Two hundred times a year, a sprayer drone's body needs closing from below against spray and rotor wind of 0.003 bar, without trapping water. Measured from the body's centre and down from its bottom plate, the part bears on the plate at M3 points (±26, ±112), and its rim lies level with the plate's underside, where six rubber arm seals rest on it; a sponge strip 2 mm thick and 3 mm wide, to be squeezed by a third, fills the gap to a cover whose inner wall stands, at the rim's height, 168.6 mm out at the arms, 163.6 mm between them and 156.6 mm in the grooves, leans 3 degrees outward on its way down, and ends 13.5 mm down. Legs of 20 mm pass at (±123.3, ±65), moving outward 0.4 mm per mm of depth, and cable grommets need a 19 mm hole at (0, -132) and 24 mm holes at (±15, 137).

A shallow tray with an open top and light load suits vacuum forming: one tool side, an even wall, and holes trimmed afterwards. The wind's 300 Pa on about 0.086 m² is 26 N, or 6.5 N per screw. Beyond the screws each side takes 10.4 N at a lever of 59 mm; on the floor's width of 324 mm that is about 4.4 MPa in bending, a tenth of ASA's strength, so 1.6 mm will do; ASA also stands sunlight.

The tray is 13.5 mm deep, which brings its floor level with the cover's edge. Its sides lean 3 degrees so that it leaves the tool, and the floor's edge is rounded to 3 mm. Over the strip's width the gap to the cover is 1.2 to 1.5 mm, which squeezes the sponge by about a third.

At the four screws the floor rises in conical dimples to touch the plate. The screws then clamp solid material and do not bend the floor. At floor depth the legs' centres have moved out to x = ±128.7. Their holes are 24 mm, while a slanting leg fills 22.2 × 20 mm, and the gap that remains is the drain.

CAD program (CadQuery, mm):

```python
"""Skirt, open side up. z counts from the arm axes; the bottom plate's underside lies at z = -23.5."""

import math
import cadquery as cq

ARMS = (0, 60, 120, 180, 240, 300)  # bearing of each arm
ARM_Z = 515  # arm axes above the ground
CLEAR = {3: 3.4, 4: 4.5, 5: 5.5}  # clearance holes
FACE_R, FACE_W = 169, 72  # flat round each arm
PAD_R, PAD_W = 164, 76  # raised pad between two arms
GROOVE_R, GROOVE_W = 157, 90
BODY_DRAFT, BODY_BOTTOM = 3, -37
SHELL = 1.6  # wall of cover and skirt
SKIRT_INSET, SKIRT_TOP, SKIRT_LEG_D = 1.6, -23.5, 24  # the legs' holes are also its drains
SKIRT_SCREWS = [(x, y) for x in (-26, 26) for y in (-112, 112)]
GROMMETS = [(0, -132, 19), (-15, 137, 24), (15, 137, 24)]  # x, y and hole: leads of satellite receivers and pump; two pairs of battery leads, whose lugs pass the holes
PLATE_T = 2
PLATE_GAP = 43
LEG_Y = 65
SPLAY = 22
SKID_X = 315
SLEEVE_D = 34
SKID_Z = SLEEVE_D / 2


def sin(a):
    return math.sin(math.radians(a))


def cos(a):
    return math.cos(math.radians(a))


def tan(a):
    return math.tan(math.radians(a))


def turned(x, y, angle):
    return x * cos(angle) - y * sin(angle), x * sin(angle) + y * cos(angle)


def leg_x(z):
    """x of a right leg's axis at a height from the arm axes."""
    return SKID_X - (ARM_Z + z - SKID_Z) * tan(SPLAY)


def sides(a, b, c):
    """Directions of the two sides that meet in corner b."""
    return (cq.Vector(*b[:2]) - cq.Vector(*a[:2])).normalized(), (cq.Vector(*c[:2]) - cq.Vector(*b[:2])).normalized()


def outline(corners):
    """A closed wire through corners (x, y, radius)."""
    arcs = []  # start and end of each rounded corner
    for a, b, c in zip(corners[-1:] + corners[:-1], corners, corners[1:] + corners[:1]):
        u, v = sides(a, b, c)
        t = b[2] * abs(u.cross(v).z) / (1 + u.dot(v))
        arcs.append(((b[0] - t * u.x, b[1] - t * u.y), (b[0] + t * v.x, b[1] + t * v.y)))
    shape = cq.Workplane("XY").moveTo(*arcs[-1][1])
    for start, end in arcs:
        shape = shape.lineTo(*start).tangentArcPoint(end, relative=False)
    return shape.close()


def drawn_in(corners, inset):
    """The corners (x, y, radius) of an anticlockwise outline whose sides have all moved inward."""
    moved = []
    for a, b, c in zip(corners[-1:] + corners[:-1], corners, corners[1:] + corners[:1]):
        u, v = sides(a, b, c)
        shift = cq.Vector(-u.y - v.y, u.x + v.x) * (inset / (1 + u.dot(v)))
        moved.append((b[0] + shift.x, b[1] + shift.y, b[2] - math.copysign(1, u.cross(v).z) * inset))
    return moved


def body_outline(inset=0.0):
    """Plan of the body at the height of the arm axes."""
    corners = []
    for a in ARMS:
        corners += [(*turned(FACE_R, s * FACE_W / 2, a), 8.5) for s in (-1, 1)]
        corners += [(*turned(r, s / 2, a + 30), round_) for r, s, round_ in ((GROOVE_R, -GROOVE_W, 3), (PAD_R, -PAD_W, 8.5), (PAD_R, PAD_W, 8.5), (GROOVE_R, GROOVE_W, 3))]
    return outline(drawn_in(corners, inset))


def skirt_form(wall=0.0, above=0.0):
    """The skirt as one solid; with wall, the room inside it, which runs on above the rim."""
    top, floor = SKIRT_TOP + above, BODY_BOTTOM + wall
    wires = [
        body_outline(SKIRT_INSET + wall + (SKIRT_TOP - z) * tan(BODY_DRAFT)).val().moved(cq.Location((0, 0, z)))
        for z in (floor, top)
    ]
    form = cq.Workplane(obj=cq.Solid.makeLoft(wires, True)).faces("<Z").edges().fillet(3 - wall)
    # dimples that reach the bottom plate
    rise = -PLATE_GAP / 2 - PLATE_T - SHELL + wall - BODY_BOTTOM + 1
    dimple = cq.Solid.makeCone(7 + 0.7 * wall + rise * tan(20), 7 + 0.7 * wall, rise)
    for x, y in SKIRT_SCREWS:
        form = form.cut(cq.Workplane(obj=dimple.moved(cq.Location((x, y, BODY_BOTTOM - 1)))))
    return form


SKIRT_LEGS = [(sx * leg_x(BODY_BOTTOM), sy * LEG_Y) for sx in (-1, 1) for sy in (-1, 1)]

skirt = (
    skirt_form()
    .cut(skirt_form(SHELL, 3))
    .cut(cq.Workplane(origin=(0, 0, -30)).pushPoints(SKIRT_SCREWS).circle(CLEAR[3] / 2).extrude(10))
    .cut(cq.Workplane(origin=(0, 0, BODY_BOTTOM - 3)).pushPoints(SKIRT_LEGS).circle(SKIRT_LEG_D / 2).extrude(6))
)
for x, y, d in GROMMETS:
    skirt = skirt.cut(cq.Workplane(origin=(x, y, BODY_BOTTOM - 3)).circle(d / 2).extrude(6))

result = skirt
```
